On a hand controller the thumb steers through this cap, which sits on the lever of a sprung two-axis stick. From the stick's pivot, z up, the lever is 4 mm thick with a shoulder at z 6.5; above that it has two flats, 3 mm apart, and ends at z 11.5. It tilts 25° in every direction. The controller's face has a round opening of 12.1 mm radius, with its top edge at z 6.6 and its lower edge at z 5.9; nobody should see in or drop dirt through it at any tilt. Below, the stick's housing reaches 10.5 mm from the lever's upright axis, up to z 2.6, and stands on a board whose top is at z −6.4. The cap must not slip under a damp thumb, and must stay with the controller even if it works off the lever. 600,000 are made a year.

One moulding has to be thumb rest, cover and retainer. A dome centred on the pivot does the last two: at 13 mm radius it keeps the same gap to the opening at every tilt, and it is too large to come out. If it ended at z 1, the high side of its rim would stand only 11.3 mm from the upright axis at 25°, and leave a slit of 0.8 mm through which one can see in and dirt can drop. So the dome is carried down to z 0, and from there flares out by 0.3 mm over a last 0.5 mm of height. At 25° its high edge lies 12.3 mm from the upright axis, under the opening's lower edge, and covers the hole. Its low side then dips to z −6.1, and clears the board by 0.3 mm. The dome is 1 mm thick, which keeps it 0.4 mm off the housing; 1.2 mm would leave only 0.2. The board's designer is asked to put no component within 13.5 mm of the upright axis.

A neck of 3.2 mm radius carries the thumb plate, 19.2 mm across with its top at z 18. The plate is dished, with 18 beads and 32 grooves for grip. A socket 0.03 mm tighter than the lever's flats holds the cap by friction, seated on the shoulder.

The dome under the plate can't leave a straight-opening tool, so this ABS piece needs two side slides.

CAD program (FreeCAD, mm):

```python
"""Stick cap. A dished top with beads and a grooved skirt, on a dome that the bezel keeps captive. It is pushed onto the lever's flats."""

import math
import FreeCAD as App
import Part
from FreeCAD import Vector

DRAFT = 1
PLAY = 0.2  # above the lever's end
TIGHT = 0.03  # across the lever's flats, and on its diameter
DOME_R, DOME_RIM, DOME_WALL, NECK_R = 13, 0, 1, 3.2  # heights are above the stick's pivot
FLARE, FLARE_HEIGHT = 0.3, 0.5  # under the dome's rim, to cover the opening at full tilt
THUMB_R, THUMB_DISH_R, THUMB_RIM, THUMB_TOP, THUMB_GROOVES, THUMB_BEADS = 9.6, 6, 14.6, 18, 32, 18
STEM_D = 4
STEM_FLATS = 3
STEM_TOP = 11.5
STEM_SHOULDER = 6.5


def polar(r, degrees):
    return r * math.cos(math.radians(degrees)), r * math.sin(math.radians(degrees))


def lean(height, draft=DRAFT):
    return abs(height) * math.tan(math.radians(draft))


def on_ball(r, x=None, z=None):
    return Vector(x, 0, math.sqrt(r ** 2 - x ** 2)) if z is None else Vector(math.sqrt(r ** 2 - z ** 2), 0, z)


def ball_arc(start, end):
    """The short arc about the pivot."""
    middle = (start + end).normalize() * start.Length
    return Part.Arc(start, middle, end).toShape()


edge_z, dish_z, inner_r = THUMB_TOP - 2.3, THUMB_TOP - 1.1, DOME_R - DOME_WALL
slope = math.degrees(math.atan2(THUMB_TOP - edge_z, THUMB_R - THUMB_DISH_R))

# The dish is level at its centre
dish_edge, dish_depth = THUMB_DISH_R - 0.7, THUMB_TOP - dish_z
dish_ball = (dish_edge ** 2 + dish_depth ** 2) / (2 * dish_depth)
dish_start, dish_end = Vector(0, 0, dish_z), Vector(dish_edge, 0, THUMB_TOP)
dish_middle = Vector(dish_edge / 2, 0, dish_z + dish_ball - math.sqrt(dish_ball ** 2 - (dish_edge / 2) ** 2))
dish = Part.Arc(dish_start, dish_middle, dish_end).toShape()

outer_neck, outer_rim = on_ball(DOME_R, x=NECK_R), on_ball(DOME_R, z=DOME_RIM)
inner_neck, inner_rim = on_ball(inner_r, x=NECK_R), on_ball(inner_r, z=DOME_RIM)
thumb = Part.makePolygon([dish_end, Vector(THUMB_DISH_R, 0, THUMB_TOP), Vector(THUMB_R, 0, edge_z),
                          Vector(THUMB_R, 0, THUMB_RIM), Vector(NECK_R, 0, THUMB_RIM - 0.2), outer_neck])
flare = Part.makePolygon([outer_rim, Vector(DOME_R + FLARE, 0, DOME_RIM - FLARE_HEIGHT),
                          Vector(inner_r + FLARE, 0, DOME_RIM - FLARE_HEIGHT), inner_rim])
stem = Part.makePolygon([inner_neck, Vector(NECK_R - 0.1, 0, STEM_SHOULDER), Vector(0, 0, STEM_SHOULDER), dish_start])
profile = Part.Wire([dish, *thumb.Edges, ball_arc(outer_neck, outer_rim), *flare.Edges,
                     ball_arc(inner_rim, inner_neck), *stem.Edges])
cap = Part.Face(profile).revolve(Vector(0, 0, 0), Vector(0, 0, 1), 360)

# Socket for the lever, and the cored hole above it
depth, flats = STEM_TOP - STEM_SHOULDER + PLAY, STEM_FLATS - TIGHT
socket = Part.makeCylinder((STEM_D - TIGHT) / 2, depth, Vector(0, 0, STEM_SHOULDER)).common(
    Part.makeBox(2 * STEM_D, flats, depth, Vector(-STEM_D, -flats / 2, STEM_SHOULDER)))
hole_r, hole_depth = (STEM_FLATS - 0.4) / 2, dish_z - 1.4 - STEM_TOP
hole = Part.makeCone(hole_r, hole_r - lean(hole_depth), hole_depth, Vector(0, 0, STEM_TOP))

# Grooves down the skirt
start = Vector(THUMB_DISH_R + 0.4, 0, THUMB_TOP - lean(0.4, slope))
angle = math.radians(slope)
down, out = Vector(math.cos(angle), 0, -math.sin(angle)), Vector(math.sin(angle), 0, math.cos(angle))
corners = [start + Vector(0, y, 0) + out * h for y, h in [(0, -0.3), (0.55, 0.2), (-0.55, 0.2), (0, -0.3)]]
groove = Part.Face(Part.makePolygon(corners)).extrude(down * (THUMB_R - THUMB_DISH_R + 1))
grooves = [groove.rotated(Vector(0, 0, 0), Vector(0, 0, 1), k * 360 / THUMB_GROOVES) for k in range(THUMB_GROOVES)]
cap = cap.cut([socket, hole, *grooves])

# Beads in the dish
beads = []
for k in range(THUMB_BEADS):
    x, y = polar(THUMB_DISH_R - 1.2, k * 360 / THUMB_BEADS)
    beads.append(Part.makeCone(0.65, 0.25, 0.85, Vector(x, y, THUMB_TOP - 0.7)))

result = cap.fuse(beads).removeSplitter()
Part.show(result)
```
